- The moving centre of a delta robot: six rod joints hold it, and it carries the tool's turning drive. Low mass matters.
- Datum: centre axis and the plane of the balls, z up, mm.
- Ball studs: M8, 13 long, collars 12 across. Three pairs at −30°, 90° and 210°, radius 50; ball centres 80 apart, each 20 beyond its seat.
- Reducer: 40 across, standing on z −18; pilot 26, four M4 from below on a 34 circle, first at 30°.
- Tool housing below: face at z −26, spigot 48; four M4 from above on a 60 circle, first at −15°.
- Two line brackets: flats 38.5 from the axis at 30° and 150°; M4 at z 1 and −11.
- Load: 3 kg at 15 m/s²; up to 1,900 N at a ball in a crash.
- Splashed water.
- 200 a year.

Ball centres 80 mm apart with 20 mm studs call for arms 40 mm wide, so the studs seat directly on the sides of a three-armed star. It is 20 mm thick, which leaves 6 mm of metal above and below each M8 thread.

The reducer sinks into a 42 mm well, 28 mm deep. This keeps its mass close to the plane of the balls. The hub's floor is 8 mm thick. A recess 3 mm deep below centres the tool housing and leaves 5 mm under the reducer for its screws. The 1 mm gap round the reducer has no drain: left open at the top, it would hold splashed water, which could seep under the reducer into the tool housing. The reducer's square head stops 2 mm above the hub, so before the reducer goes in, a 4 mm bead of neutral-cure silicone is laid round it close under this head. The bead closes the gap's mouth all round and leaves the seat below clean. The reducer is screwed down while the bead is wet; to take it out again, the bead is first cut through under the head.

The hub is 80 mm across, with two flats for the brackets. The long M4 screws for the tool housing pass down beside the well, with heads sunk 4.5 mm.

It is milled from a 6061-T6 block in two set-ups, with side holes drilled in a jig, and anodised against water. At 200 a year this avoids a casting tool for a small part that needs machining on most faces anyway.

CAD program (build123d, mm):

```python
"""Platform."""

import math
from build123d import *

ARM_WAYS = (-30, 90, 210)  # right, rear and left chain
BALL_SPAN = 80
PLATFORM_R = 50
PITCH = {3: 0.5, 4: 0.7, 5: 0.8, 6: 1, 8: 1.25, 10: 1.5, 12: 1.75}
TAP_DRILL = {3: 2.5, 4: 3.3, 5: 4.2, 6: 5, 8: 6.8, 10: 8.5}
CLEAR = {3: 3.4, 4: 4.5, 5: 5.5, 6: 6.6, 8: 9, 10: 11, 12: 13.5}
LEAD_IN = 0.5
STUD_REACH = 20
STUD_THREAD = 13
BOSS_W = BALL_SPAN - 2 * STUD_REACH
STAR_T, STAR_END, STAR_BLEND, STAR_EDGE, HUB_D, HUB_STEP, FOOT_D, HUB_BOTTOM, WRIST_TURN = 20, 59, 8, 1, 80, -18, 75, -26, -15
WELL_D, WELL_FLOOR, REGISTER_D, REGISTER, WRIST_SCREW_AT, WRIST_WELL_D, WRIST_WELL = 42, -18, 48, 3, 30, 8, 4.5
BRACKET_AT = 38.5
BRACKET_SCREWS = (1, -11)
BRACKET_TAP = 9
SMALL_PILOT_D = 26
SMALL_PCD = 34
PORT_WAYS = (30, 150)
DOWN = (Align.CENTER, Align.CENTER, Align.MAX)
CUT = Mode.SUBTRACT


def polar(radius, angle):
    return radius * math.cos(math.radians(angle)), radius * math.sin(math.radians(angle))


def circle_of(diameter, count, start=0):
    return [polar(diameter / 2, start + 360 * k / count) for k in range(count)]


def turned(point, angle):
    v = Vector(*point).rotate(Axis.Z, angle)
    return v.X, v.Y


def outline(corners):
    """A face through (x, y) or (x, y, corner radius)."""
    points = [c[:2] for c in corners]
    area = sum(a[0] * b[1] - b[0] * a[1] for a, b in zip(points, points[1:] + points[:1]))
    with BuildSketch() as face:
        Polygon(*(points if area > 0 else points[::-1]), align=None)
        for x, y, radius in (c for c in corners if len(c) > 2 and c[2]):
            fillet(face.vertices().sort_by_distance((x, y, 0))[0], radius)
    return face.sketch


def section(corners):
    """A half section of (radius, z), to revolve about Z."""
    return Plane.XZ * outline(corners)


def hole(d, depth, lead=0):
    """Cuts down from each current location; lead chamfers the mouth."""
    Cylinder(d / 2, depth, align=DOWN, mode=CUT)
    if lead:
        Cone(d / 2, d / 2 + lead, lead, align=DOWN, mode=CUT)


def drill_depth(size, depth):
    return depth + math.ceil(2.5 * PITCH[size])


def tapped(size, depth):
    hole(size, depth)
    hole(TAP_DRILL[size], drill_depth(size, depth))


def ring(bore, outside, z0, z1, mode=Mode.ADD):
    revolve(section([(bore / 2, z0), (outside / 2, z0), (outside / 2, z1), (bore / 2, z1)]), Axis.Z, mode=mode)


def facing(origin, way):
    """A location on a face whose outward normal is way."""
    return Plane(origin, z_dir=way).location


PLATFORM_STUDS = [Rot(0, 0, way) * facing((PLATFORM_R, side * BOSS_W / 2, 0), (0, side, 0)) for way in ARM_WAYS for side in (-1, 1)]
SMALL_HOLES = circle_of(SMALL_PCD, 4, 45 + WRIST_TURN)
WRIST_HOLES = circle_of(2 * WRIST_SCREW_AT, 4, WRIST_TURN)
BRACKET_SEATS = [Plane((*polar(BRACKET_AT, way), 0), x_dir=(*polar(1, way + 90), 0), z_dir=(*polar(1, way), 0)).location for way in PORT_WAYS]


def hub_plan():
    """Round, with a flat for each line bracket."""
    with BuildSketch() as plan:
        Circle(HUB_D / 2)
        with Locations(*[Rot(0, 0, way) * Pos(BRACKET_AT, 0) for way in PORT_WAYS]):
            Rectangle(HUB_D, HUB_D, align=(Align.MIN, Align.CENTER), mode=CUT)
    return plan.sketch


def star_plan():
    hub = hub_plan()
    with BuildSketch() as plan:
        add(hub)
        with PolarLocations(STAR_END / 2, 3, ARM_WAYS[0]):
            Rectangle(STAR_END, BOSS_W)
        roots = [turned((math.sqrt(HUB_D**2 - BOSS_W**2) / 2, side * BOSS_W / 2), way) for way in ARM_WAYS for side in (-1, 1)]
        fillet([plan.vertices().sort_by_distance((*root, 0))[0] for root in roots], STAR_BLEND)
        fillet([v for v in plan.vertices() if math.hypot(v.X, v.Y) > STAR_END], 2)
    return plan.sketch


BRACKET_HOLES = [seat * Pos(0, z) for seat in BRACKET_SEATS for z in BRACKET_SCREWS]

star, hub = star_plan(), hub_plan()
with BuildPart() as platform:
    extrude(star, STAR_T / 2, both=True)
    chamfer(platform.edges().group_by(Axis.Z)[-1], STAR_EDGE)
    extrude(hub, HUB_STEP)
    ring(0, FOOT_D, HUB_BOTTOM, HUB_STEP)
    chamfer(platform.edges().group_by(Axis.Z)[0], STAR_EDGE)
    with Locations(*BRACKET_HOLES):
        tapped(4, BRACKET_TAP)
    with Locations((0, 0, STAR_T / 2)):
        hole(WELL_D, STAR_T / 2 - WELL_FLOOR, LEAD_IN)  # a bead of silicone under the reducer's head closes its mouth
        with Locations(*WRIST_HOLES):
            hole(CLEAR[4], STAR_T / 2 - HUB_BOTTOM)
            hole(WRIST_WELL_D, WRIST_WELL)
    with Locations(facing((0, 0, HUB_BOTTOM), (0, 0, -1))):
        hole(REGISTER_D, REGISTER, LEAD_IN)
    with Locations((0, 0, WELL_FLOOR)):
        hole(SMALL_PILOT_D, WELL_FLOOR - HUB_BOTTOM)
        with Locations(*SMALL_HOLES):
            hole(CLEAR[4], WELL_FLOOR - HUB_BOTTOM)
    with Locations(*PLATFORM_STUDS):
        tapped(8, STUD_THREAD + 2)
        hole(TAP_DRILL[8], BOSS_W / 2)

result = platform.part
```
